A 20 mm wide profile rail, 1,240 mm long, hangs under a welded beam, and this piece gives it a true seat. The rail takes 21 M5 screws at 60 mm pitch, which reach 7 mm past the seat, and its side needs an edge to lie against. The rail's blocks are 44 mm wide and run 4.6 mm off the seat. One block pulls with up to 1.1 kN. The piece is joined to a 6 mm deck that has 9 mm holes behind the screws. At one end, 622 mm from the rail's middle, the beam's end plate stands 27 mm past the seat. Welding leaves the beam out of true, and the shop's mill travels 1,232 mm. Quantity: 40 a year.

A seat that is finished before welding would be pulled out of line with the beam, so I weld on S235 bar of 30 x 12 mm and mill it in place. The cut takes the seat down to 9 mm and leaves a shoulder 5 mm wide and 3 mm high, against which the rail's side lies. The shoulder passes 1.6 mm above the blocks. The strip is 1,224 mm long, 8 mm short of the rail at each end. That keeps it within the mill's travel and leaves 10 mm for the cutter to run out before the end plate. The 21 holes are drilled and tapped M5 right through in the same set-up, so they follow the shoulder. The 9 mm of thickness holds the screws' 7 mm. If one screw carried a block's whole 1.1 kN, it would see about 77 MPa.

The part in build123d (millimetres):

```python
"""Rail strip."""

from build123d import *

PX = (1, 0, 0)
PY = (0, 1, 0)
PZ = (0, 0, 1)


def row(count, pitch):
    return [(k - (count - 1) / 2) * pitch for k in range(count)]


STRIP_W = 30
STRIP_STOCK = 12
STRIP_T = 9
DATUM_W = 5
RAIL_L = 1240
RAIL_HOLES = row(21, 60)
RAIL_W = 20
SEAT_RUN_OUT = 8  # a rail's strip ends so far short of the rail, and leaves the cutter room before the beam's end plate
RAIL_STRIP = (RAIL_L - 2 * SEAT_RUN_OUT, 5, RAIL_HOLES, RAIL_W / 2)


def at(x=0, y=0, z=0, to=PZ, along=None):
    """A place whose z axis points to `to`."""
    return Location(Plane((x, y, z), x_dir=along or (PY if abs(to[0]) > 1e-9 else PX), z_dir=to))


def level(points, z, to=PZ):
    """Places at points of a plan."""
    return [at(x, y, z, to) for x, y in points]


def drill(d, places, depth):
    """Holes that go in against the z axis of each place."""
    with Locations(*places):
        Cylinder(d / 2, depth, align=(Align.CENTER, Align.CENTER, Align.MAX), mode=Mode.SUBTRACT)


def brick(x, y, z, mode=Mode.ADD):
    """A box between the given pairs of x, y and z."""
    with Locations(tuple(sum(pair) / 2 for pair in (x, y, z))):
        Box(*(abs(b - a) for a, b in (x, y, z)), mode=mode)


def make_strip(length, thread, holes, datum):
    """The rail's seat at z = 0, with a datum shoulder, milled and tapped in one set-up on the welded beam. Drawn upside down: +z points down from the beam."""
    with BuildPart() as strip:
        along = (-length / 2, length / 2)
        brick(along, (datum + DATUM_W - STRIP_W, datum + DATUM_W), (-STRIP_T, STRIP_STOCK - STRIP_T))
        brick(along, (-STRIP_W, datum), (0, STRIP_STOCK), Mode.SUBTRACT)
        drill(thread, level([(x, 0) for x in holes], 0), STRIP_T)
    return strip.part


result = make_strip(*RAIL_STRIP)
```
